- Job: hold a stage's stepper motor in line with its ball screw and take the screw's thrust, 79 N running and 158 N peak, both ways.
- Datum: the screw's shoulder, on the mounting plate; the screw axis is 24 mm up.
- Two 7000 bearings (10 x 26 x 8 mm) start at the shoulder. The pair may be 0.24 mm narrow. A 3 mm ring, 34 mm wide and 47 mm high, clamps them, with M3 screws 8 mm either side and 19 mm above and below the axis.
- Behind them come a lock nut, 17 mm across, and a coupling 19 mm across, from 27 to 52 mm.
- Motor: NEMA 17, flange at 64 mm.
- The plate has M5 threads at 9.5 and 58 mm, 24.5 mm either side, and 3 mm dowels at (25, 28) and (48, -28).
- The carriage passes over it with a tunnel 72 mm wide and 51 mm high.
- 80 a year.

One piece keeps bearings and motor in line without adjustment, because seat and pilot are bored in the same set-up. I mill it from 6061, 62 mm wide and 48 mm high, which leaves 5 mm at the sides and 3 mm above inside the carriage's tunnel.

The front face starts 0.3 mm behind the datum and the 26 mm seat ends at 16 mm. The bearing pair therefore stands 0.3 mm out, and still 0.06 mm at its narrowest, so the ring always clamps the bearings and never the block. A 22 mm bore leaves the shoulder for the outer ring, lets the lock nut through and centres the motor.

A window from 19 to 54 mm, open at the top, gives access to the coupling's screws. Four 6.5 mm holes through the front let a driver reach the motor screws. The ring covers these holes, so the motor is screwed on before the bearings and the ring go in.

The first dowel gets a round hole and the second a slot pointing at it, so their spacing may vary.

The model, in CadQuery:

```python
"""Motor block."""

import math
import cadquery as cq

SCREW_W = 24
MOTOR_U, MOTOR_BLOCK_V, MOTOR_BLOCK_H, WINDOW_U, WINDOW_V = 64, 31, 48, (19, 54), 25
MOTOR_BOLTS = [(u, s * 24.5) for u in (9.5, 58) for s in (-1, 1)]
NEMA17 = 31
PILOT_D = 22
FIXED_D = 26
FIXED_W = 8
RETAINER_V = 8
RETAINER_W = 19
NIP = 0.3  # the pair stands out of its seat by this much; its width may be 0.24 under
PIN_D = 3
PIN_L = 10
MOTOR_PINS = [(25, 28), (48, -28)]
PIN_DEPTH = PIN_L / 2 + 1
SLOT_PLAY, SLOT_RUN = 0.03, 1  # what is screwed down on two dowels takes the second in a slot: its play across, and its run along the pins' line
END_H = 40
PITCH = {2: 0.4, 3: 0.5, 4: 0.7, 5: 0.8, 6: 1, 8: 1.25}
CORE = {2: 1.6, 3: 2.5, 4: 3.3, 5: 4.2, 6: 5, 8: 6.8}
CLEAR = {3: 3.4, 4: 4.5, 5: 5.5, 6: 6.6}
SINK = {3: 6, 4: 8, 5: 9.5, 6: 11}


def block(x, y, z, radius):
    """A block between the given bounds, its upright edges rounded."""
    return (
        cq.Workplane("XY", origin=(x[0], y[0], z[0]))
        .box(x[1] - x[0], y[1] - y[0], z[1] - z[0], centered=False)
        .edges("|Z")
        .fillet(radius)
    )


def span(half, at=0):
    return at - half, at + half


def across(x):
    """A workplane square to the screw, centred on it."""
    return cq.Workplane("YZ", origin=(x, 0, SCREW_W))


housing = block((NIP, MOTOR_U), span(MOTOR_BLOCK_V), (0, MOTOR_BLOCK_H), 2)
housing = housing.cut(block(WINDOW_U, span(WINDOW_V), (0, MOTOR_BLOCK_H), 6.5))

# the retainer bears on the outer rings, never on the block
housing = housing.copyWorkplane(across(NIP)).circle(FIXED_D / 2).cutBlind(2 * FIXED_W - NIP)
housing = housing.faces("<X").edges("%CIRCLE").chamfer(0.5)

# shoulder for the outer ring, and the NEMA 17 pilot
housing = housing.copyWorkplane(across(0)).circle(PILOT_D / 2).cutBlind(MOTOR_U)

# a driver reaches the motor's screws
housing = housing.copyWorkplane(across(0)).rarray(NEMA17, NEMA17, 2, 2).circle(6.5 / 2).cutBlind(WINDOW_U[0])
housing = housing.copyWorkplane(across(MOTOR_U)).rarray(NEMA17, NEMA17, 2, 2).hole(CLEAR[3], MOTOR_U - WINDOW_U[1])

# blind threads, drilled three pitches deeper
for d, depth in ((3, 8), (CORE[3], 8 + 3 * PITCH[3])):
    housing = (
        housing.copyWorkplane(across(NIP))
        .rarray(2 * RETAINER_V, 2 * RETAINER_W, 2, 2)
        .circle(d / 2)
        .cutBlind(depth)
    )

housing = (
    housing.copyWorkplane(cq.Workplane("XY", origin=(0, 0, MOTOR_BLOCK_H)))
    .pushPoints(MOTOR_BOLTS)
    .cboreHole(CLEAR[5], SINK[5], MOTOR_BLOCK_H - END_H)
)

# The slot for the second of two dowels. It points at the first, so it clocks the piece whatever their distance.
(x0, y0), (x1, y1) = MOTOR_PINS
slot_d = PIN_D + SLOT_PLAY
housing = (
    housing.copyWorkplane(cq.Workplane("XY"))
    .pushPoints(MOTOR_PINS[:1])
    .circle(PIN_D / 2)
    .cutBlind(PIN_DEPTH)
    .copyWorkplane(cq.Workplane("XY"))
    .pushPoints(MOTOR_PINS[1:])
    .slot2D(SLOT_RUN + slot_d, slot_d, math.degrees(math.atan2(y1 - y0, x1 - x0)))
    .cutBlind(PIN_DEPTH)
)

result = housing
```
